Children change three AAA cells (10.5 x 44.5 mm) in this open tray, in series, on top of a small robot. It stands on two M3 standoffs, 5.5 mm across flats and 23 mm apart in the direction of travel. From the midpoint of their tops, the tyres start 30 mm to each side, and a card socket stands 21.6 mm ahead. Motor boards reach to 2 mm below the standoff tops; with their headers they take up the middle, to 5 mm to each side, from 5 mm ahead to 7 mm behind. Support ribs stand 25.2 mm to each side, 0.35 mm above them.

The contacts are ready: 2 mm rivets that grip 1.8 mm in all, 6 x 0.5 mm plus plates, springs that work at 3.2 mm length, and 0.3 mm outside strips, 5 mm wide with holes 11.8 mm apart. Two solder tags of the same 0.3 mm strip hang from one rivet each, with tails 2.6 mm wide and eyes 9.35 mm below the rivet. From these, two 1 mm leads leave below. A hand may press with 50 N in the middle. Cells must stay in when the robot is turned over. 60,000 a year.

Spring pressure holds the middle cell. The outer cells are held by four tabs that curl in over them and bend 0.5 to 0.9 mm at each change. That repeated bending decides for polypropylene, injection moulded. Windows through the floor under the tabs let the mould form them without sliding cores inside the tray.

Cells lie at 11.8 mm pitch, to suit the strips, which gives 52 x 37.6 x 12.5 mm. The end walls are 1.6 mm thick, recessed by 0.6 mm outside. That leaves 1.0 mm for the rivets' grip and sinks the strips. A 25 degree ramp leads each cell over its plus plate, and a notch in each long wall lets a finger in.

The middle cell faces the other way, which a plain tray wouldn't show. A reversed cell is charged by the other two and can leak or burst. So a + and a - are raised 0.3 mm on the floor of each bay, 9 mm to either side of its middle. Nearer the ends, the springs, 10.5 mm long when free, would cover the -. The cells lie 0.6 mm above that floor, so 0.3 mm above the marks. The marks guide a child, but don't block a reversed cell.

The M3 countersunk heads lie 0.2 mm under the cells. Feet with collars find the standoffs and lift the floor 0.6 mm. Five cleats underneath hold the leads.

With 50 N between the standoffs, the 1.2 mm floor alone would see 50 x 23/4/12.5 = 23 MPa if its whole 52 mm length bore evenly. But it stands on two 9 mm feet. Spreading from them at 45 degrees, the load reaches only 9 + 23 = 32 mm of it, which gives 50 x 23/4/7.7 = 37 MPa, above PP's yield of about 30 MPa. So these 32 mm are 1.6 mm thick between the feet: 50 x 23/4/13.7 = 21 MPa. The added 0.4 mm lies underneath, still 0.2 mm above the level of the standoffs' tops, because the polarity marks need the room under the cells. The end walls help, but this needs a test.

The part in FreeCAD (millimetres):

```python
"""Battery holder. The origin is 0.6 above the midpoint of the standoffs' tops, level with the underside of the 1.2 floor round the stiffener.

The cells lie along x; the robot's left is +x, and ahead is -y.
"""

import math
import FreeCAD as App
import Part
from FreeCAD import Vector

X, Y, Z = Vector(1, 0, 0), Vector(0, 1, 0), Vector(0, 0, 1)
SIDES = (1, -1)  # left, right
DRAFT = 0.75  # degrees, on the mouldings
SHUT_DRAFT = 3.5  # degrees, where a mould's cavity and core shut on each other
ROOT_R = 0.4  # in the mouldings' inside corners
LEAN, SHUT_LEAN = (math.tan(math.radians(angle)) for angle in (DRAFT, SHUT_DRAFT))
M3_CLEAR = 3.2
CELL_D, BAY_PITCH = 10.5, 11.8
HOLDER_L, HOLDER_W, HOLDER_H, HOLDER_Y = 52, 37.6, 12.5, -1
FLOOR_T, END_WALL, SIDE_WALL, RIB_T, CELL_SEAT = 1.2, 1.6, 1.05, 0.7, 1.8
CELL_Z = CELL_SEAT + CELL_D / 2
CURL_R, NOTCH_Z, TAB_FROM, TAB_TO, TAB_CORNER_R = 2.9, 8, 9.6, 22, 0.8
TAB_LIP = 0.6  # beyond the curl: a cell has to bend the tabs 0.5 to 0.9 to pass the dividers
TAB_WINDOW = 0.1  # by which the room under a tab is longer at each end, at the top
DIVIDER = [(11, 3.6), (17, 5), (25, 10)]  # x and height
SADDLE_X, SADDLE_H = 13, 3.4
SCREW_PAD_D, SCREW_PAD_H, SINK_D = 7.6, 1.6, 6.3  # countersink ISO 15065 for M3; the heads lie 0.2 under the cells
FOOT_D, FOOT_H, COLLAR_H = 9, 0.6, 0.8  # under the floor, on the standoffs
STIFFENER = (32, 25, 0.4)  # under the floor, which it makes 1.6 thick between the feet
MARK_X, MARK_L, MARK_W, MARK_H = 9, 4, 1, 0.3  # polarity marks, where the free springs don't cover them; 0.3 under the cells
RAMP_W, RAMP_PROUD, RAMP_ANGLE, RAMP_WINDOW = 4.4, 0.6, 25, 1.5  # lead-in over each plus plate
RECESS_DEEP, RECESS_W, RIVET_HOLE = 0.6, 5.4, 2.1
TAG_TAIL_W = 2.6
PLUS_D = 6
STANDOFF_AF = 5.5
STANDOFF_APART = 23
STANDOFF_AT = [(0, HOLDER_Y + s * STANDOFF_APART / 2) for s in SIDES]
CLEAT_SIZE = (2.4, 0.8, 3.1)
CLEAT_GAP = 0.8
RED_CLEATS = [(20, -BAY_PITCH, 180), (15.5, -1, 90)]  # x and y on the holder, and the lead's heading
BLACK_CLEATS = [(-20, BAY_PITCH, 0), (-7, 17.2, 0), (7.5, 6.5, 270)]


def row(count, pitch):
    return [(k - (count - 1) / 2) * pitch for k in range(count)]


CURL_Z = HOLDER_H - CURL_R
CURL_Y = HOLDER_W / 2 - CURL_Z * LEAN - CURL_R
TAB_Y = CURL_Y - TAB_LIP
HOLDER_INSIDE = HOLDER_L / 2 - END_WALL
RAMP_Z = CELL_Z + PLUS_D / 2 + 0.1
PLUS_BAYS = [App.Placement(Vector(0, BAY_PITCH, 0), App.Rotation()),
             App.Placement(Vector(0, -BAY_PITCH, 0), App.Rotation()),
             App.Placement(Vector(0, 0, 0), App.Rotation(Z, 180))]


def along(outline, start, end):
    """A prism along x, on an outline in y and z."""
    points = [Vector(start, y, z) for y, z in outline]
    return Part.Face(Part.makePolygon(points + points[:1])).extrude(X * (end - start))


def across(outline, start, end):
    """A prism along y, on an outline in x and z."""
    points = [Vector(x, start, z) for x, z in outline]
    return Part.Face(Part.makePolygon(points + points[:1])).extrude(Y * (end - start))


def round_off(prism, radius, *middles):
    """Fillet the edges that have their middles at the given points."""
    edges = [e for e in prism.Edges if any(e.CenterOfMass.distanceToPoint(m) < 0.001 for m in middles)]
    return prism.makeFillet(radius, edges)


def mirrored(shapes, normal):
    """The shapes and their mirror images."""
    return shapes + [shape.mirror(Vector(0, 0, 0), normal) for shape in shapes]


def at_bays(shape):
    return [shape.transformed(bay.toMatrix()) for bay in PLUS_BAYS]


def line(x, outline):
    """The edges of an open line in y and z."""
    return Part.makePolygon([Vector(x, y, z) for y, z in outline]).Edges


def curl(x, radius):
    """The quarter arc of a long wall's curl."""
    d = radius * math.sqrt(0.5)
    return Part.Arc(Vector(x, CURL_Y + radius, CURL_Z), Vector(x, CURL_Y + d, CURL_Z + d),
                    Vector(x, CURL_Y, CURL_Z + radius)).toShape()


def slot(apart, radius, z):
    """A slot's outline along x, with its ends' centres that far apart."""
    a, r = apart / 2, radius
    return Part.Wire([
        Part.LineSegment(Vector(-a, -r, z), Vector(a, -r, z)).toShape(),
        Part.Arc(Vector(a, -r, z), Vector(a + r, 0, z), Vector(a, r, z)).toShape(),
        Part.LineSegment(Vector(a, r, z), Vector(-a, r, z)).toShape(),
        Part.Arc(Vector(-a, r, z), Vector(-a - r, 0, z), Vector(-a, -r, z)).toShape(),
    ])


def tab_windows():
    """The rooms under the four tabs that hold the cells in, open through the floor."""
    inner = CURL_R - SIDE_WALL
    edges = line(0, [(CURL_Y, CURL_Z + inner), (TAB_Y, CURL_Z + inner), (TAB_Y - (CURL_Z + inner) * SHUT_LEAN, 0),
                     (HOLDER_W / 2 - SIDE_WALL, 0), (CURL_Y + inner, CURL_Z)])
    window = Part.Face(Part.Wire(edges + [curl(0, inner)])).extrude(X * HOLDER_INSIDE)
    start, end, spread = TAB_FROM - TAB_WINDOW, TAB_TO + TAB_WINDOW, HOLDER_H * SHUT_LEAN
    window = window.common(across([(start - spread, 0), (end + spread, 0), (end, HOLDER_H), (start, HOLDER_H)], 0, HOLDER_W))
    return mirrored(mirrored([window], X), Y)


def ramp_strip(outline):
    """An outline in x and z at the left end wall, as wide as a ramp, with leaning sides."""
    half, spread = RAMP_W / 2, HOLDER_H * SHUT_LEAN
    strip = across([(HOLDER_INSIDE + x, z) for x, z in outline], -RAMP_W, RAMP_W)
    return strip.common(along([(-half - spread, 0), (half + spread, 0), (half, HOLDER_H), (-half, HOLDER_H)], 0, HOLDER_L))


def ramp_windows():
    """The rooms under the three ramps, in which the plus plates sit, open through the floor."""
    outline = [(-RAMP_WINDOW - RAMP_Z * SHUT_LEAN, 0), (CELL_Z * LEAN, 0), ((CELL_Z - RAMP_Z) * LEAN, RAMP_Z), (-RAMP_WINDOW, RAMP_Z)]
    return at_bays(ramp_strip(outline))


def contact_recesses():
    """Seats of link, tag and rivets in the left end wall; the right one has the same, turned round."""
    seat_x = HOLDER_L / 2 - RECESS_DEEP
    link = Part.Face(slot(BAY_PITCH, RECESS_W / 2, 0)).extrude(Z * RECESS_DEEP)
    # the slot's x, y and z become y, z and x
    turn = App.Placement(Vector(seat_x, BAY_PITCH / 2, CELL_Z), App.Rotation(Vector(1, 1, 1), 120))
    link = link.transformed(turn.toMatrix())
    tag = Part.makeCylinder(RECESS_W / 2, RECESS_DEEP, Vector(seat_x, -BAY_PITCH, CELL_Z), X)
    tail_w = TAG_TAIL_W + 0.4
    tail = Part.makeBox(RECESS_DEEP, tail_w, CELL_Z, Vector(seat_x, -BAY_PITCH - tail_w / 2, 0))
    deep = END_WALL + 0.2
    rivets = [Part.makeCylinder(RIVET_HOLE / 2, deep, Vector(HOLDER_L / 2 - deep, y, CELL_Z), X) for y in row(3, BAY_PITCH)]
    return link.multiFuse([tag, tail] + rivets).removeSplitter()


half, inner = HOLDER_W / 2, CURL_R - SIDE_WALL
screws = [(x, y - HOLDER_Y) for x, y in STANDOFF_AT]

# floor and long walls, curled in at the top
end_x = -HOLDER_L / 2
root_y = CURL_Y + inner - CURL_Z * LEAN
edges = line(end_x, [(0, FLOOR_T), (0, 0), (half, 0), (CURL_Y + CURL_R, CURL_Z)])
edges.append(curl(end_x, CURL_R))
edges += line(end_x, [(CURL_Y, HOLDER_H), (TAB_Y, HOLDER_H), (TAB_Y, CURL_Z + inner), (CURL_Y, CURL_Z + inner)])
edges.append(curl(end_x, inner))
edges += line(end_x, [(CURL_Y + inner, CURL_Z), (root_y, FLOOR_T), (0, FLOOR_T)])
trough = Part.Face(Part.Wire(edges)).extrude(X * HOLDER_L)
trough = round_off(trough, ROOT_R, Vector(0, root_y, FLOOR_T))
holder = trough.fuse(trough.mirror(Vector(0, 0, 0), Y)).removeSplitter()

# finger notch in the middle, and one at each corner
top, high, wall = HOLDER_H + 0.05, HOLDER_H + 1, HOLDER_INSIDE + 0.3
notches = across([(0, NOTCH_Z), (TAB_FROM - 0.5, NOTCH_Z), (TAB_FROM + 0.1, top), (TAB_TO - 0.1, top), (TAB_TO + 0.3, NOTCH_Z),
                  (wall, NOTCH_Z), (wall, high), (0, high)], -HOLDER_W, HOLDER_W)
notches = round_off(notches, TAB_CORNER_R, Vector(TAB_FROM + 0.1, 0, top), Vector(TAB_TO - 0.1, 0, top))
notches = round_off(notches, 1.1, Vector(TAB_TO + 0.3, 0, NOTCH_Z), Vector(wall, 0, NOTCH_Z))
notches = round_off(notches, 1.6, Vector(TAB_FROM - 0.5, 0, NOTCH_Z))
notches = notches.fuse(notches.mirror(Vector(0, 0, 0), X)).removeSplitter()
holder = holder.cut(notches).removeSplitter()

# end walls
top_y = half - HOLDER_H * LEAN
end = along([(-half, 0), (half, 0), (top_y, HOLDER_H), (-top_y, HOLDER_H)], HOLDER_L / 2 - 2 * END_WALL, HOLDER_L / 2)
end = round_off(end, 0.8, *[Vector(HOLDER_INSIDE, s * top_y, HOLDER_H) for s in SIDES])
foot, head = [(HOLDER_INSIDE + (z - CELL_Z) * LEAN, z) for z in (FLOOR_T, HOLDER_H)]
bay = across([(0, FLOOR_T), foot, head, (0, HOLDER_H)], -HOLDER_W, HOLDER_W)
bay = round_off(bay, ROOT_R, Vector(foot[0], 0, FLOOR_T))
holder = holder.multiFuse(mirrored([end.cut(bay)], X)).removeSplitter()

# dividers, which fall away from the end walls
sections = []
for z in (0, HOLDER_H):
    x1, x2 = DIVIDER[0][0] + z * LEAN, DIVIDER[-1][0] - z * LEAN
    w = (RIB_T + 0.15) / 2 - z * LEAN
    y1, y2 = BAY_PITCH / 2 - w, BAY_PITCH / 2 + w
    sections.append(Part.makePolygon([Vector(x1, y1, z), Vector(x2, y1, z), Vector(x2, y2, z), Vector(x1, y2, z), Vector(x1, y1, z)]))
divider = Part.makeLoft(sections, True, True)
low, middle, tall = [Vector(x, 0, z) for x, z in DIVIDER]
edges = [Part.Arc(low, middle, tall).toShape()]
edges += Part.makePolygon([tall, Vector(tall.x, 0, HOLDER_H), Vector(low.x, 0, HOLDER_H), low]).Edges
divider = divider.cut(Part.Face(Part.Wire(edges)).extrude(Y * HOLDER_W))
holder = holder.multiFuse(mirrored(mirrored([divider], X), Y)).removeSplitter()

# saddles under the cells
saddles = []
for s in SIDES:
    x, width = s * SADDLE_X - RIB_T / 2, HOLDER_W - SIDE_WALL
    saddle = Part.makeBox(RIB_T, width, SADDLE_H, Vector(x, -width / 2, 0))
    saddles.append(saddle.cut([Part.makeCylinder(CELL_D / 2 + 0.1, RIB_T, Vector(x, y, CELL_Z + 0.1), X)
                               for y in row(3, BAY_PITCH)]))
holder = holder.multiFuse(saddles).removeSplitter()

pads = [Part.makeBox(*STIFFENER, Vector(-STIFFENER[0] / 2, -STIFFENER[1] / 2, -STIFFENER[2]))]
for x, y in screws:
    pads.append(Part.makeCone(SCREW_PAD_D / 2 + 0.3, SCREW_PAD_D / 2, SCREW_PAD_H, Vector(x, y, 0)))
    pads.append(Part.makeCone(FOOT_D / 2 - 0.3, FOOT_D / 2, FOOT_H + COLLAR_H, Vector(x, y, -FOOT_H - COLLAR_H)))
holder = holder.multiFuse(pads).removeSplitter()
for x, y in screws:
    # collars that find the standoffs
    collar = Part.makeCone(0.6 * STANDOFF_AF + 0.3, 0.6 * STANDOFF_AF, COLLAR_H, Vector(x, y, -FOOT_H - COLLAR_H))
    holder = holder.cut(collar)
    hole = Part.makeCylinder(M3_CLEAR / 2, SCREW_PAD_H + FOOT_H, Vector(x, y, -FOOT_H))
    sink = Part.makeCone(0, SINK_D / 2, SINK_D / 2, Vector(x, y, SCREW_PAD_H - SINK_D / 2))
    holder = holder.cut(hole).cut(sink)
holder = holder.removeSplitter()

# cleats, which keep a pull on the leads off the solder tags, and the leads off standoffs and ribs
length, width, height = CLEAT_SIZE
cleat = Part.makeLoft([slot(length - width, width / 2, 0), slot(length - width, width / 2 - height * LEAN, -height)], True, True)
cleats = []
for x, y, heading in RED_CLEATS + BLACK_CLEATS:
    place = App.Placement(Vector(x, y, 0), App.Rotation(Z, heading))
    for s in SIDES:
        offset = App.Placement(Vector(0, s * (CLEAT_GAP + width) / 2, 0), App.Rotation())
        cleats.append(cleat.transformed((place * offset).toMatrix()))
holder = holder.multiFuse(cleats).removeSplitter()

# polarity marks: + toward the plus plate, - toward the spring
marks = []
for s in SIDES:
    marks += at_bays(Part.makeBox(MARK_L, MARK_W, MARK_H, Vector(s * MARK_X - MARK_L / 2, -MARK_W / 2, FLOOR_T)))
marks += at_bays(Part.makeBox(MARK_W, MARK_L, MARK_H, Vector(MARK_X - MARK_W / 2, -MARK_L / 2, FLOOR_T)))
holder = holder.multiFuse(marks).removeSplitter()

# ramps that lead a cell's shoulder and pip over the plus plate's edge
knee = RAMP_Z + 0.2
crest = (HOLDER_H - knee) * math.tan(math.radians(RAMP_ANGLE)) - RAMP_PROUD
ramp = ramp_strip([(-RAMP_PROUD, 0), (END_WALL / 2, 0), (END_WALL / 2, HOLDER_H), (-RAMP_PROUD, HOLDER_H)])
holder = holder.multiFuse(at_bays(ramp)).removeSplitter()
lead_in = ramp_strip([(-RAMP_PROUD, knee), (crest, HOLDER_H), (-RAMP_PROUD, HOLDER_H)])
holder = holder.cut(at_bays(lead_in)).removeSplitter()

holder = holder.cut(ramp_windows()).removeSplitter()
holder = holder.cut(tab_windows()).removeSplitter()
recesses = contact_recesses()
holder = holder.cut([recesses, recesses.rotated(Vector(0, 0, 0), Z, 180)]).removeSplitter()

result = holder
Part.show(result)
```
